The nose of a farm drone needs a removable front that carries its lights and stereo camera, and gives access to the electronics behind.

Datum: the seam with the fixed shells, on the centreline; x forward, y sideways, z up.
- The shells' edge is about 315 mm wide and 190 mm high, and slopes back 10 mm in 200 above and below the middle.
- Fixing points: M4 threads at y = ±128, z = −14, on faces at x = −6, reached from the front.
- Two headlights, 54 × 26 mm with round ends, 12 mm deep, backs at x = 18, centred at y = ±112, z = 24. M3 threads in their backs, ±17 mm from the middle; cable from the back.
- Camera: seat at x = 46, two 14 mm barrels at y = ±42, z = 26, which look forward; screw holes at y = ±18.
- Rain, hose washing, stones, sun. The boards and modules behind are potted or sealed, and the nose drains through its floor. 20,000 a year.

This is a thin shell with many seats, so it is moulded in PC-ABS, which takes knocks from stones. Plain PC-ABS turns brittle in the sun, so the grade must be UV-stabilised. The wall is 2.5 mm, and the corners between its outer faces are rounded. Everything opens along x, the direction in which the mould parts.

The rim follows the shells' sloping edge and stops 0.3 mm short, so the cover never binds before its screws are tight. Two deep wells lead the M4 screws to the faces behind the seam, and a driver reaches them from the front. Two screws free the whole face.

Each headlight sits in a tapered pocket, about 0.4 mm larger all round at its floor, which lies at x = 18. Its screws and cable pass through that floor from behind, so nothing can be undone from outside. The face sweeps back here, so each pocket is open at its outer end, and the lamp stands up to 11 mm proud there. The camera bears on thick bosses at x = 46. Its barrels look through 14.5 mm holes that widen outward by 10° a side, to keep the rim out of the picture. Its two tapping screws go into blind bosses, which let no water in. A hose can still drive some through the seam and the 0.25 mm round each barrel; it drains out through the nose's floor.

The model, in CadQuery:

```python
"""Front cover. Here x points aft, and the seam lies at x = -150."""

from math import cos, radians, sin, tan
import cadquery as cq

WALL = 2.5
SEAM = 0.3
CLEAR = {3: 3.4, 4: 4.5, 5: 5.5, 6: 6.6}
PILOT = {2.9: 2.3, 3.5: 2.8, 4.2: 3.3}
SHELL_R = 16
NOSE_WAIST = [((-207, 0), 180), ((-207, 92), 140), ((0, 170), 94)]
NOSE_TOP = [((-204, 0, 56), 180, 54), ((0, 0, 104), 0, 90), ((-140, 156, 48), 106, 57), ((-204, 90, 52), 140, 48), ((88, 0, 0), 0, 2)]
NOSE_BELLY = [((-206, 0, -18), 180, -36), ((0, 0, -92), 0, -90), ((0, 168, -36), 94, -26), ((-205, 92, -22), 140, -30)]
NOSE_SEAM_X = -150
FACE_BOLTS = [(-128, -14), (128, -14)]
LAMP_AT, LAMP, LAMP_X = [(-112, 24), (112, 24)], (54, 26), -168
STEREO_AT, STEREO_X = [(-42, 26), (42, 26)], -196
STEREO_SCREWS = [(-18, 26), (18, 26)]
FRONT_X = -215


def polar(r, angle):
    return r * cos(radians(angle)), r * sin(radians(angle))


def normal(heading, rise):
    return cq.Vector(*polar(cos(radians(rise)), heading), sin(radians(rise)))


def pins(points, d, x0, x1, draft=0):
    """Round pins along x, d across at x0 and narrowing toward x1."""
    height = abs(x1 - x0)
    along = cq.Vector(1 if x1 > x0 else -1, 0, 0)
    solids = []
    for y, z in points:
        base = cq.Vector(x0, y, z)
        if draft:
            end_r = d / 2 - height * tan(radians(draft))
            solids.append(cq.Solid.makeCone(d / 2, end_r, height, base, along))
        else:
            solids.append(cq.Solid.makeCylinder(d / 2, height, base, along))
    return cq.Workplane("XY").newObject(solids)


def lamp_slots(grow, x1):
    """Both lamp outlines, drafted from the front back to x1."""
    return (
        cq.Workplane("YZ", origin=(FRONT_X, 0, 0))
        .pushPoints(LAMP_AT)
        .slot2D(LAMP[0] + grow, LAMP[1] + grow)
        .extrude(x1 - FRONT_X, taper=1)
    )


def faceted(facets, radius, wall=0):
    """A body of flat facets, alike on both sides, with every edge blended; with a wall, the room inside it."""
    block = cq.Workplane("XY").box(2400, 2400, 2400)
    for (x, y, z), heading, rise in facets:
        for side in (1, -1) if abs(normal(heading, rise).y) > 1e-6 else (1,):
            out = normal(side * heading, rise)
            plane = cq.Plane(cq.Vector(x, side * y, z) - out * radius, normal=out)
            block = block.cut(cq.Workplane(plane).rect(8000, 8000).extrude(4000))
    layer = block.solids().val().shell([], radius - wall)
    skin = max(layer.Shells(), key=lambda s: s.Area())
    return cq.Workplane(obj=cq.Solid.makeSolid(skin))


def waisted(waist, facets, wall):
    """A shell body whose widest line lies on z = 0."""
    return faceted([((x, y, 0), heading, rise) for (x, y), heading in waist for rise in (3, -3)] + facets, SHELL_R, wall)


def behind_seam(gap):
    """All that lies behind the front cover."""
    x = NOSE_SEAM_X + gap
    return (
        cq.Workplane("XZ")
        .polyline([(x, 0), (x + 10, 200), (300, 200), (300, -200), (x + 10, -200)])
        .close()
        .extrude(300, both=True)
    )


def body(wall):
    return waisted(NOSE_WAIST, NOSE_TOP + NOSE_BELLY, wall)


FACE_LUG_X = NOSE_SEAM_X + 6

middle = body(WALL / 2)
cover = body(0).cut(body(WALL)).cut(behind_seam(-SEAM))

# Lamp pockets
lamp_screws = [(y + s * 17, z) for y, z in LAMP_AT for s in (1, -1)]
cover = (
    cover.union(middle.intersect(lamp_slots(7, LAMP_X + WALL)))
    .cut(lamp_slots(2.4, LAMP_X))
    .cut(pins(LAMP_AT, 12, LAMP_X, LAMP_X + WALL))
    .cut(pins(lamp_screws, CLEAR[3], LAMP_X, LAMP_X + WALL))
)

# Stereo eyes and their screws
cover = (
    cover.union(middle.intersect(pins(STEREO_AT, 19, STEREO_X, FRONT_X, -10)))
    .union(middle.intersect(pins(STEREO_SCREWS, 6, STEREO_X, FRONT_X, -1)))
    .cut(pins(STEREO_AT, 14.5, STEREO_X, FRONT_X, -10))
    .cut(pins(STEREO_SCREWS, PILOT[2.9], STEREO_X, STEREO_X - 7.5))
)

# Screw wells that sink from the outside to a floor which bears at FACE_LUG_X
cover = (
    cover.union(middle.intersect(pins(FACE_BOLTS, 9 + 2 * WALL - 1, FACE_LUG_X, FRONT_X, -1)))
    .cut(pins(FACE_BOLTS, 9, FACE_LUG_X - WALL, FRONT_X, -1))
    .cut(pins(FACE_BOLTS, CLEAR[4], FACE_LUG_X, FACE_LUG_X - WALL))
)

result = cover
```
